- Adapts a motor plate with a 50 mm pilot bore to a stepper motor with a 36 mm boss.
- Seat, from the plate's motor face: 50 mm bore, 6.5 mm deep, with a 33 mm hole through its floor.
- The motor's flange lies flat on the plate's face, so nothing may stand proud of it.
- Four M3 screws sit sunk in the seat's floor on a 43 mm circle. They must be reachable with the adapter out.
- The plate has one M3 threaded hole from its side, 3.3 mm behind the face.
- It comes out by hand when a servo with a 50 mm boss is fitted, and may go back at any angle.
- Load: centres a 1.5 kg motor until its screws are tight.
- Clean indoor use; 1,000 a year.

Concentricity is the whole job, so both diameters and the groove are turned in one chucking, from 6061 tube. The outside is 49.97 mm, a slip fit with 0.03 mm of play; the bore is 36 mm.

At 6.4 mm thick the ring lies 0.1 mm below the plate's face, and the motor's flange seats on the plate alone. It covers the four screws and bares them when it comes out.

A set screw in the plate's side hole holds it. The screw bears in a groove 3.2 mm wide and about 0.5 mm deep. The groove runs all the way round, so the angle doesn't matter, and a mark left by the screw stays below the sliding surface.

The back of the bore has a 1.5 mm chamfer. A hook passed through the bore catches behind it and pulls the ring out.

The part in build123d (millimetres):

```python
"""Pilot ring. Reduces the 50 mm servo pilot to the stepper's 36 H7. It slides out when its set screw is slackened, and bares the plate's screws.

z runs into the plate, from the ring's motor side, 0.1 mm below the plate's face, to its back.
"""

from build123d import *

RING_D = 50
RING_T = 6.4
RING_PLAY = 0.03
RING_EDGE = 0.3
RING_PULL, RING_GROOVE_W, RING_GROOVE_D = 1.5, 3.2, 49  # a chamfer to hook it by, and a groove all round for its set screw
PILOT_D = 36


def turned(*corners):
    """A solid of revolution about z through (diameter, z) corners."""
    return Solid.revolve(Face(Wire.make_polygon([(d / 2, 0, z) for d, z in corners])), 360, Axis.Z)


def plain(d, depth, chamfer=0):
    mouth = [(d + 2 * chamfer, 0), (d, -chamfer)] if chamfer else [(d, 0)]
    return turned((0, 0), *mouth, (d, -depth), (0, -depth))


def holes(hole, plane, places):
    with Locations(plane), Locations(*places):
        add(hole, mode=Mode.SUBTRACT)


def ring(outer, bore, length, edge=0):
    with BuildPart() as part:
        with BuildSketch():
            Circle(outer / 2)
            Circle(bore / 2, mode=Mode.SUBTRACT)
        extrude(amount=length)
        if edge:
            chamfer(part.edges().filter_by(GeomType.CIRCLE), edge)
    return part.part


with BuildPart() as pilot:
    add(ring(RING_D - RING_PLAY, PILOT_D, RING_T, RING_EDGE))
    holes(plain(PILOT_D, RING_T / 2, RING_PULL), Plane.XY.offset(RING_T), [(0, 0)])
    with Locations((0, 0, (RING_T - RING_GROOVE_W) / 2)):
        add(ring(RING_D, RING_GROOVE_D, RING_GROOVE_W), mode=Mode.SUBTRACT)

result = pilot.part
```
